Each wheel of a 1/10 radio-controlled buggy turns on one of these, driven by a half shaft: 120,000 a year.

Distances run outward from the centre of the half shaft's ball.

- Half shaft: 6 mm ball, flat tip 2.7 mm ahead of centre, cross pin 2 x 9.8 mm. It swings 25 degrees.
- Bearings in the hub: 10 x 15 x 4 mm from 2 to 6; 5 x 10 x 4 mm from 11 to 15.
- Inboard of them the hub's bore is 15.2 mm.
- Wheel hexagon: 5.1 mm bore, driven by a 2 x 10 mm pin at 17.
- Rim: 4.2 mm bore from 20.5; an M4 lock nut, 5 mm high, seats at 23.5.
- Load: 60 N upward at 14.5, and 0.61 N m of torque.
- Grit and damp.

The inner end has to be a joint and a bearing journal at once. A 6.1 mm bore takes the ball, inside an 11 mm collar and a 10 mm journal. At 25 degrees the pin's end reaches 4.9 sin 25° + cos 25° = 3.0 mm to either side of the centre. The slot therefore runs from the mouth at -3.2 to 3.6 mm, and the pin stays inside while the ball is centred. If the half shaft floats 0.7 mm inward, the pin's edge stands about 0.5 mm out, but the slot still holds it. The bore's floor, at 4.2 mm, clears the ball's tip by 1.5 mm.

The collar's shoulder rests against the large bearing. The axle then steps down to 5 mm for the small bearing and the hexagon, and to 4 mm for the rim, with an M4 thread out to 30 mm. A 2.05 mm cross hole takes the drive pin.

The landing load puts 60 x 10.5 / 9 = 70 N on the small bearing. Free-cutting steel is enough for that, and it suits a part that is turned, slotted and cross-drilled from bar.

The model, in CadQuery:

```python
"""Stub axle."""

import cadquery as cq

SMALL_BEARING, LARGE_BEARING = (5, 10, 4), (10, 15, 4)  # bore, outside, width
CUP_BORE = 6.1
CUP_DEPTH = 7.4
CUP_SLOT = 2.3
SLOT_DEPTH = 6.8
RIM_FACE = 30
HUB_BEARINGS = (2, 11)
DRIVE_PIN_AT = 17

AXLE_MOUTH, AXLE_COLLAR, AXLE_THREAD, DRIVE_PIN_HOLE = -3.2, 11, 20, 2.05

(near, far), r, cup = HUB_BEARINGS, SMALL_BEARING[0] / 2 - 0.005, LARGE_BEARING[0] / 2 - 0.005
end = near + LARGE_BEARING[2]

# (r, z) corners, from the threaded end to the floor of the cup
profile = [
    (0, RIM_FACE),
    (1.6, RIM_FACE),
    (2, RIM_FACE - 0.4),
    (2, AXLE_THREAD),
    (r, AXLE_THREAD),
    (r, far - 0.2),
    (3.3, far - 0.2),
    (3.3, end + 1.7),
    (cup, end),
    (cup, near),
    (AXLE_COLLAR / 2, near),
    (AXLE_COLLAR / 2, AXLE_MOUTH + 0.3),
    (AXLE_COLLAR / 2 - 0.3, AXLE_MOUTH),
    (CUP_BORE / 2 + 0.7, AXLE_MOUTH),
    (CUP_BORE / 2, AXLE_MOUTH + 0.7),
    (CUP_BORE / 2, AXLE_MOUTH + CUP_DEPTH),
    (0, AXLE_MOUTH + CUP_DEPTH),
]
axle = cq.Workplane("XZ").polyline(profile).close().revolve(360, (0, 0, 0), (0, 1, 0))

slot = cq.Workplane("XY", origin=(0, 0, AXLE_MOUTH)).box(14, CUP_SLOT, SLOT_DEPTH, centered=(True, True, False))
drive_pin_hole = cq.Workplane("XZ", origin=(0, 0, DRIVE_PIN_AT)).circle(DRIVE_PIN_HOLE / 2).extrude(3, both=True)

result = axle.cut(slot).cut(drive_pin_hole)
```
